A small linear servo in a wearable robotic finger swings a few degrees on its rear eye as it works. We need the pivot for that eye.

- The eye is bored 3.0 mm through a tab 4 mm wide. Take the tab's mid-plane as datum.
- Nylon blocks stand either side, with faces 2.3 mm from the datum. Their seats will be reamed to suit the pivot.
- The pivot goes in from the hand's side. The bore ends 4.8 mm past the datum, and a 1.2 mm hole runs on from there to the outside. After fitting, a screw across the bore closes it 5.7 mm before the datum.
- The servo pushes or pulls with up to 18 N.
- It must turn freely with little play, survive sweat, and come out whenever the servo is changed.
- Quantity: 20 a year.

A standard 3 mm dowel would leave no running clearance in a 3.0 mm eye, so this pin is turned to 2.97 mm. That leaves 0.03 mm to turn in. Free-cutting brass suits a small lathe batch, does not rust in sweat and runs well in the eye.

The room between the bore's end and the screw is 10.5 mm. I make the pin 10 mm long, so it is shut in without being clamped. At worst, hard against the screw, 1.7 mm of its full diameter lies in the far block. With 9 N on each side, the pressure on the nylon there is about 9 / (1.7 × 2.97) = 1.8 MPa.

Both ends have a 0.3 mm chamfer, to lead the pin through the first block, the eye and the second block. It needs no head or groove, because the screw keeps it in, and once that screw is removed, a wire through the 1.2 mm hole pushes a plain pin out.

CAD program (build123d, mm):

```python
"""Tail pin. z = 0 is its end on the hand's side; the tab's mid-plane lies at z = 5.5, give or take the pin's end play."""

from build123d import *

FREE = 0.03
EYE_BORE = 3
TAIL_PIN_L = 10
EYE_PIN = EYE_BORE - FREE  # the pin is turned to this size, so that the eye runs free on it
ON_BASE = (Align.CENTER, Align.CENTER, Align.MIN)
diameter = EYE_PIN
length = TAIL_PIN_L

with BuildPart() as dowel:
    Cylinder(diameter / 2, length, align=ON_BASE)
    chamfer(dowel.edges().filter_by(GeomType.CIRCLE), diameter / 10)

result = dowel.part
```
